Cover for one shoulder of the lifting handle on a pool robot. It closes the frame over a foam float and runs down the outside of the arm. Datum: x from the robot's centre, z up from the handle's pivot, in the handle's middle plane.
- The frame carries the lifting load. The cap takes knocks and the float's lift. The float is glued into the cap and fills the shoulder from x 132 to 222.
- Seam with the frame: from the grip's top near x 67 down to (94, 229), along to (226, 239), then down the arm by (233, 135) to (205, 30).
- It continues the frame's surface, which is 32 mm thick at the grip, about 68 at the shoulder and 24 at the arm's end.
- One 3.5 mm screw comes from below through a seat whose top is at (122, 254.5), leaning 12° outward.
- A separate inlay, z 70 to 263 and up to 34 mm wide, is screwed to the arm through the cap's outer face.
- No air may stay trapped. Full sun, pool water. 40,000 a year.

Full sun and a visible surface call for ASA, and the double-curved shell for injection moulding. The wall is 2.5 mm throughout, which leaves the inside free for foam.

A single screw holds the shoulder. Its boss leans 12°, and I let the cap leave its mould along the same line, so the deep pilot hole needs no slide. The arm curves in under the shoulder, so slides form that part.

The lower end needs no screw of its own. The window for the inlay widens outward, so tightening the inlay draws the cap onto the arm like a wedge. The seam falls away from the middle plane by 1° on both sides for draft, and the sharp edges along the arm get a 0.3 mm chamfer. Two 3 mm holes let out the air, one on each side of the float, which fills the crest. The first is at x 130, close to the float, since from a hole at x 115 the inside would rise nearly 4 mm more; it stands 5 mm off the middle plane to clear the boss. The second is at x 224, since outside the float the inside reaches 9 mm above the inlay's top, and air would stay there. From the edge of either hole the inside rises less than 0.5 mm more. Both lie along the line on which the cap leaves its mould, so they need no slide.

CAD program (CadQuery, mm):

```python
"""Handle cap."""

import math
import cadquery as cq

DRAFT = 1
WALL = 2.5
FAR = 600
MID_PILOT = 2.8
MID_BOSS = 7.5
VENT_D = 3
HANDLE = [(0, 217, 0, 249, 15, 0.5), (24, 217, 24, 249, 15, 0.5), (47, 216, 47, 249, 16, 0.5), (72, 211, 69, 254, 25, 0.42), (96, 208, 94, 265, 31, 0.33),
          (118, 206, 117, 275, 33, 0.38), (130, 205, 131, 278, 33, 0.4), (152, 204, 161, 280, 34, 0.44), (172, 201, 196, 279, 34, 0.48), (186, 196, 226, 274, 33, 0.52),
          (194, 190, 239, 263, 32, 0.55), (200, 182, 242, 236, 31, 0.58), (206, 166, 242, 190, 28, 0.6), (212, 130, 243, 136, 22, 0.6),
          (215, 98, 241, 96, 18, 0.55), (212, 73, 235, 63, 15, 0.5), (202, 56, 225, 40, 13, 0.5), (190, 43, 214, 27, 12, 0.5), (187, 29, 207, 21, 12, 0.5), (187, 16, 203, 16, 12, 0.5)]
CAP_NOSE = [(63, 262), (70, 247), (82, 239), (94, 229)]
CAP_TOP_SEAM = [(94, 229), (133, 238), (177, 244), (210, 242), (226, 239)]
CAP_ARM_SEAM = [(231, 230), (232, 185), (233, 135), (231, 96), (226, 66), (217, 45), (205, 30)]
INLAY = [(70, 2.5), (112, 8), (157, 12), (204, 15), (244, 17), (258, 12), (263, 0)]  # z, half width
DISH = (112, 208)
CAP_VENTS = [(130, 5, 275), (224, 0, 272)]  # at the inner face, one on each side of the float; the first stands aside of the boss
CAP_SLANT = 12
TOP_SCREW_DEEP = 45
ARM_END_Z = 16
SLOPE = math.tan(math.radians(DRAFT))


def peg(d, h, draft=DRAFT):
    """A round boss or core pin, d across at z = 0, that narrows toward z = h."""
    tip = d / 2 - abs(h) * math.tan(math.radians(draft))
    return cq.Workplane("XZ").polyline([(0, 0), (d / 2, 0), (tip, h), (0, h)]).close().revolve(360, (0, 0, 0), (0, 1, 0))


def pilot(d, depth):
    """The hole for a thread-forming screw, from z = 0."""
    return peg(d + 0.1, depth, 0.7)


def bore(d, z0, z1):
    return cq.Workplane("XY", origin=(0, 0, z0)).circle(d / 2).extrude(z1 - z0)


def shifted(points, by):
    """A row of points, moved to its right by so much."""
    out = []
    for k, (u, v) in enumerate(points):
        here, way = cq.Vector(u, v), cq.Vector(0, 0, 0)
        if k:
            way = way + (here - cq.Vector(*points[k - 1])).normalized()
        if k < len(points) - 1:
            way = way + (cq.Vector(*points[k + 1]) - here).normalized()
        way = way.normalized()
        out.append((u + by * way.y, v - by * way.x))
    return out


def evenly(rows, count):
    """So many stations at even steps, on a smooth curve through the given ones: a loft through uneven sections bulges."""
    steps = [(math.dist(a[:2], b[:2]) + math.dist(a[2:4], b[2:4])) / 2 for a, b in zip(rows, rows[1:])]
    rates = [[(v - u) / h for u, v in zip(a, b)] for a, b, h in zip(rows, rows[1:], steps)]
    slopes = [rates[0], *([2 * p * q / (p + q) if p * q > 0 else 0 for p, q in zip(a, b)] for a, b in zip(rates, rates[1:])), rates[-1]]
    out = []
    for i in range(count):
        run, k = i * sum(steps) / (count - 1), 0
        while k < len(steps) - 1 and run > steps[k]:
            run, k = run - steps[k], k + 1
        t, h = run / steps[k], steps[k]
        out.append(tuple((1 + 2 * t) * (1 - t) ** 2 * a + t * (1 - t) ** 2 * h * p + t * t * (3 - 2 * t) * b + t * t * (t - 1) * h * q
                         for a, b, p, q in zip(rows[k], rows[k + 1], slopes[k], slopes[k + 1])))
    return out


def bow(start, end, rise, fullness, crest=0.5, lean=2.5, steps=6):
    """Points of a full, rounded arch from start to end, highest at crest; both feet lean inward for draft."""
    span, points = end - start, []
    for k in range(2 * steps + 1):
        turn = math.pi * k / (2 * steps)
        c, s = math.cos(turn), math.sin(turn)
        reach = (abs(c) ** fullness + s ** fullness) ** (-1 / fullness)
        half = span.Length * (crest if c > 0 else 1 - crest)
        inward = min(math.tan(math.radians(lean)) * rise.Length, half / 3) * s * reach
        points.append(start + span * crest - span.normalized() * ((half - inward) * c * reach) + rise * (s * reach))
    return points


def bow_curve(points, rise, lean=2.5):
    span, up = (points[-1] - points[0]).normalized() * math.tan(math.radians(lean)), rise.normalized()
    steps = [(points[1] - points[0]).Length, (points[-1] - points[-2]).Length]
    return cq.Edge.makeSpline(points, tangents=[(up + span) * steps[0], (span - up) * steps[1]], parameters=list(range(len(points))), scale=False)


def closed(curve):
    return cq.Wire.assembleEdges([curve, cq.Edge.makeLine(curve.endPoint(), curve.startPoint())])


def handle_rows():
    return evenly([(-r[0], r[1], -r[2], *r[3:]) for r in HANDLE[:0:-1]] + HANDLE, 53)


def handle_body(inset=0):
    """The entire handle as a solid, all round."""
    rows = handle_rows()
    inner, outer = shifted([r[:2] for r in rows], -inset), shifted([r[2:4] for r in rows], inset)
    wires = []
    for k, ((xi, zi), (xo, zo), (*_, thick, crest)) in enumerate(zip(inner, outer, rows)):
        if inset and k in (0, len(rows) - 1):
            zi = zo = ARM_END_Z + inset
        start, end, rise = cq.Vector(xi, 0, zi), cq.Vector(xo, 0, zo), cq.Vector(0, thick - 1.05 * inset, 0)
        back = bow_curve(bow(start, end, rise, 2.7, crest), rise)
        front = bow_curve(bow(end, start, rise * -1, 2.7, 1 - crest), rise * -1)
        wires.append(cq.Wire.assembleEdges([back, front]))
    return cq.Workplane(obj=cq.Solid.makeLoft(wires))


def cap_outline():
    """The part of the right shoulder and arm that the cap covers."""
    outline = (
        cq.Workplane("XZ")
        .spline(CAP_NOSE)
        .spline(CAP_TOP_SEAM)
        .radiusArc(CAP_ARM_SEAM[0], 8)
        .spline(CAP_ARM_SEAM)
        .lineTo(CAP_ARM_SEAM[-1][0] + 10, ARM_END_Z)
        .lineTo(FAR / 2, ARM_END_Z)
        .lineTo(FAR / 2, FAR / 2)
        .lineTo(CAP_NOSE[0][0], FAR / 2)
        .close()
        .val()
    )
    face = cq.Face.makeFromWires(outline)
    # the seam falls away from the middle plane, for draft
    back, front = [cq.Solid.extrudeLinear(face, cq.Vector(-SLOPE, side, -SLOPE) * 50) for side in (1, -1)]
    return cq.Workplane(obj=back).union(cq.Workplane(obj=front))


def inlay_outline():
    """The window in the cap widens outward, so the inlay's screws draw the cap onto the arm."""
    wires, (low, _), (high, _) = [], INLAY[0], INLAY[-1]
    nominal = [(w, z) for z, w in INLAY] + [(-w, z) for z, w in INLAY[-2::-1]]
    runs = [math.dist(a, b) for a, b in zip(nominal, nominal[1:])]
    for x, grow, drop in ((CAP_ARM_SEAM[4][0], -0.7, -3), (CAP_ARM_SEAM[4][0] + 30, 0.7, 5)):
        edge = [cq.Vector(x, y, z - drop * (high - z) / (high - low)) for y, z in shifted(nominal, grow)]
        wires.append(closed(cq.Edge.makeSpline(edge, parameters=[float(sum(runs[:k])) for k in range(len(edge))])))
    return cq.Workplane(obj=cq.Solid.makeLoft(wires, True))


def slanted(x, y, z):
    return cq.Location(cq.Vector(x, y, z), cq.Vector(0, 1, 0), CAP_SLANT)


def placed(part, location):
    return cq.Workplane(obj=part.val().moved(location))


TOP_SCREW = slanted(DISH[0], 0, DISH[1]) * cq.Location(cq.Vector(0, 0, TOP_SCREW_DEEP))

boss = placed(peg(MID_BOSS - 0.5, 40, -DRAFT), TOP_SCREW * cq.Location(cq.Vector(0, 0, WALL + 0.1))).intersect(handle_body(1))

cap = handle_body().intersect(cap_outline()).cut(handle_body(WALL)).cut(inlay_outline())
sides = sorted(cap.faces().vals(), key=lambda f: f.Area())[-2:]
cap = cap.newObject([max(face.Edges(), key=lambda e: e.Length()) for face in sides]).chamfer(0.3)  # the sharp edges along the arm
cap = cap.union(boss).cut(placed(pilot(MID_PILOT, 22.5), TOP_SCREW))
for place in CAP_VENTS:
    cap = cap.cut(placed(bore(VENT_D, -5, 10), slanted(*place)))

result = cap
```
